This shaft carries two heated crimpers, opposite each other, in a rotary film sealer. It averages 115 rpm. Along it, y = 0 is the middle and the rear is positive.

- Crimpers: 194 × 30 mm, seated 18 mm from the axis, with M5 screws at ±9.5 across and y = ±88.
- Bearings 25 × 52 × 15: y = 130 to 145 and −130 to −145. The rear one locates the shaft.
- Gear: bore 25, key 8 wide and 90° round from the crimpers, y = 151 to 185.
- Slip ring: bore 25, y = −152 to −194, with leads soldered at its outer end. The heaters' leads start near y = −80 and must pass inside the front bearing.

Springs press the crimpers together with up to 1,650 N; they close to 0.04 mm. A jam puts 85 N m on the gear. Allow for 220 °C. 300 a year.

Stiffness sets the thickness, because the crimpers close to 0.04 mm. I turn the shaft from 50 mm C45 and mill two flats, which leave 36 mm between the crimpers. Even with 1,650 N all in the middle, it bends 1,650 × 275³/(48 × 210,000 × 160,600) = 0.02 mm.

The rear bearing sits between a shoulder and a circlip. The front journal is 24.98 mm, so it slides in its bearing, and its shoulder stands 0.8 mm off. Heated by 200 K, the 259 mm between the shoulders grow 259 × 0.0000115 × 200 = 0.6 mm, so the bearings aren't forced apart.

The leads enter a 7 mm cross hole at y = −104.5 and run out through a 14 mm bore. The shaft ends at y = −172, halfway into the slip ring, which leaves room to solder. Sharp edges can cut the leads' insulation and make the shaft live, so I round both holes' mouths and the edges where they meet to 0.5 mm.

A jam's 85 N m gives 16 × 85,000/(π × 23.9³) = 32 MPa of shear in the rear circlip groove, which C45 bears without hardening.

The model, in build123d:

```python
"""Upper jaw shaft. It lies along z, which is the brief's y; the crimpers sit at -y and +y, and the key at +x."""

import math
from build123d import *

SIDES = (-1, 1)  # operator's side, rear
COARSE = {3: 0.5, 4: 0.7, 5: 0.8, 6: 1, 8: 1.25, 10: 1.5, 12: 1.75, 16: 2, 20: 2.5}  # ISO 261
TAP_DRILL = {3: 2.5, 4: 3.3, 5: 4.2, 6: 5, 8: 6.8, 10: 8.5, 12: 10.2, 16: 14, 20: 17.5}  # ISO 2306
KEYS = {15: (5, 5, 3, 2.3, 16), 18: (6, 6, 3.5, 2.8, 20), 20: (6, 6, 3.5, 2.8, 20), 25: (8, 7, 4, 3.3, 20)}  # DIN 6885: width, height, depth in shaft, in hub, length
PRESS = 0.012  # m5, the interference of a bearing's ring
SLIP = 0.02  # g6, off a shaft under a keyed hub
SHAFT_CLIPS = {10: (1, 9.6, 1.1, 3.3, 1.8), 12: (1, 11.5, 1.1, 3.3, 1.8), 15: (1, 14.3, 1.1, 3.6, 2.2), 16: (1, 15.2, 1.1, 3.7, 2.2), 20: (1.2, 19, 1.3, 4, 2.6), 25: (1.2, 23.9, 1.3, 4.4, 3)}  # DIN 471: thickness, groove, its width, lug, back
CUT = Mode.SUBTRACT
RIGHT = (1, 0, 0)
REAR = (0, 1, 0)
UP = (0, 0, 1)
ALONG = {"X": RIGHT, "Y": REAR, "Z": UP}
CENTRE = [(0, 0)]


def point(axis, at, place):
    u, v = place
    return {"X": (at, u, v), "Y": (u, at, v), "Z": (u, v, at)}[axis]


def across(axis, at):
    return {"X": Plane.YZ.offset(at), "Y": Plane.XZ.offset(-at), "Z": Plane.XY.offset(at)}[axis]


def grid(us, vs):
    return [(u, v) for u in us for v in vs]


def oblong(u0, u1, v0, v1, radius=0):
    return [(u0, v0, radius), (u1, v0, radius), (u1, v1, radius), (u0, v1, radius)]


def outline(corners):
    """A sketch through corners (u, v) or (u, v, radius)."""
    spots, stops = [Vector(c[0], c[1]) for c in corners], []
    for k, (here, corner) in enumerate(zip(spots, corners)):
        radius = corner[2] if len(corner) > 2 else 0
        back, on_ = (spots[k - 1] - here).normalized(), (spots[(k + 1) % len(spots)] - here).normalized()
        half = math.radians(back.get_angle(on_)) / 2
        stops.append((here + back * radius / math.tan(half), here + (back + on_).normalized() * (radius / math.sin(half) - radius), here + on_ * radius / math.tan(half)) if radius else (here,))
    with BuildSketch(mode=Mode.PRIVATE) as sketch:
        with BuildLine():
            for before, stop in zip(stops[-1:] + stops, stops):
                if (stop[0] - before[-1]).length > 1e-6:
                    Line(before[-1], stop[0])
                if len(stop) > 1:
                    ThreePointArc(*stop)
        make_face()
    return sketch.sketch


def prism(axis, start, end, corners, mode=Mode.ADD):
    """Extrudes an outline, or a sketch, along an axis."""
    start, end = sorted((start, end))
    extrude(across(axis, start) * (outline(corners) if isinstance(corners, list) else corners), end - start, ALONG[axis], mode=mode)


def block(x0, x1, y0, y1, z0, z1, mode=Mode.ADD):
    with Locations(((x0 + x1) / 2, (y0 + y1) / 2, (z0 + z1) / 2)):
        Box(abs(x1 - x0), abs(y1 - y0), abs(z1 - z0), mode=mode)


def boss(axis, start, end, diameter, places=CENTRE, mode=Mode.ADD):
    with Locations(*[on(point(axis, (start + end) / 2, p), ALONG[axis]) for p in places]):
        Cylinder(diameter / 2, abs(end - start), mode=mode)


def drill(axis, start, end, diameter, places=CENTRE):
    boss(axis, start, end, diameter, places, CUT)


def tap(axis, start, end, diameter, places=CENTRE):
    """A blind thread from the face at start, its core drilled three pitches deeper."""
    drill(axis, start, end, diameter, places)
    drill(axis, start, end + math.copysign(3 * COARSE[diameter], end - start), TAP_DRILL[diameter], places)


def slot(axis, start, end, width, first, last, mode=CUT):
    """A slot with round ends, from centre to centre."""
    with BuildSketch(mode=Mode.PRIVATE) as sketch:
        SlotCenterPoint(((first[0] + last[0]) / 2, (first[1] + last[1]) / 2), last, width)
    prism(axis, start, end, sketch.sketch, mode)


def turned(profile, mode=Mode.ADD):
    """Revolves corners (radius, z) about z."""
    revolve(Plane.XZ * outline(profile), Axis.Z, mode=mode)


def stepped(start, *steps, bore=0, edge=0.5):
    """A turned piece along z from start, in steps (diameter, to z), with both ends chamfered."""
    corners, z = [], start
    for diameter, end in steps:
        corners, z = corners + [(diameter / 2, z), (diameter / 2, end)], end
    (first, _), (last, _) = corners[0], corners[-1]
    turned([(bore / 2, start), (first - edge, start), (first, start + edge), *corners[1:-1], (last, z - edge), (last - edge, z), (bore / 2, z)])


def groove(start, end, inner, outer):
    turned(oblong(inner / 2, outer / 2, *sorted((start, end))), CUT)


def shaft_groove(diameter, start, way=1):
    """For a circlip that lies against what ends at start."""
    groove(start, start + way * SHAFT_CLIPS[diameter][2], SHAFT_CLIPS[diameter][1], diameter + 1)


def key_seats(diameter, *middles):
    """Closed seats on the +x side of a shaft."""
    width, _, depth, _, length = KEYS[diameter]
    for z in middles:
        slot("X", diameter / 2 - depth, diameter / 2, width, (0, z - (length - width) / 2), (0, z + (length - width) / 2))


def on(at, z=UP, x=None):
    """The place of a piece whose own z, and x, point these ways."""
    return Location(Plane(at, x or (RIGHT if abs(Vector(z).Z) > 0.99 else UP if abs(Vector(z).Z) < 1e-9 else REAR), z))


FRAME_Y = (125, 145)
CRIMPER_SEAT = 18
CRIMPER_SCREWS = grid((-9.5, 9.5), (-88, 88))
SLIP_RING_Y = -152
LEAD_BORE, LEAD_HOLE, LEAD_HOLE_Y = 14, 7, -104.5  # the heaters' leads go through the front journal
LEAD_EDGE = 0.5  # radius of the edges that the leads bend round
JAW_GEAR_Y, JAW_BAR, JAW_FLAT, JAW_GROWTH = 151, 50, 100, 0.8
end = JAW_GEAR_Y + 36
keys = []

start = SLIP_RING_Y - 20
with BuildPart() as shaft:
    stepped(start, (25 - SLIP, 15 + JAW_GROWTH - FRAME_Y[1]), (32, -110), (JAW_BAR, 110), (32, FRAME_Y[1] - 15), (25 + PRESS, FRAME_Y[1]), (25 - SLIP, end))
    for s in SIDES:
        shaft_groove(25, s * FRAME_Y[1], s)
        block(-JAW_BAR / 2, JAW_BAR / 2, s * CRIMPER_SEAT, s * JAW_BAR / 2, -JAW_FLAT, JAW_FLAT, CUT)
        tap("Y", s * CRIMPER_SEAT, s * (CRIMPER_SEAT - 13), 5, CRIMPER_SCREWS)
    key_seats(25, JAW_GEAR_Y + 17, *keys)
    drill("Z", start, LEAD_HOLE_Y + 5, LEAD_BORE)
    drill("Y", -JAW_BAR, JAW_BAR, LEAD_HOLE, [(0, LEAD_HOLE_Y)])
    hole_edges = [e for e in shaft.edges().filter_by(GeomType.LINE, reverse=True) if abs(e.center().Z - LEAD_HOLE_Y) < LEAD_HOLE / 2 + LEAD_EDGE]  # its mouths, and where it meets the bore
    bore_mouth = shaft.edges().group_by(Axis.Z)[0].sort_by(SortBy.LENGTH)[0]
    fillet([*hole_edges, bore_mouth], LEAD_EDGE)

result = shaft.part
```
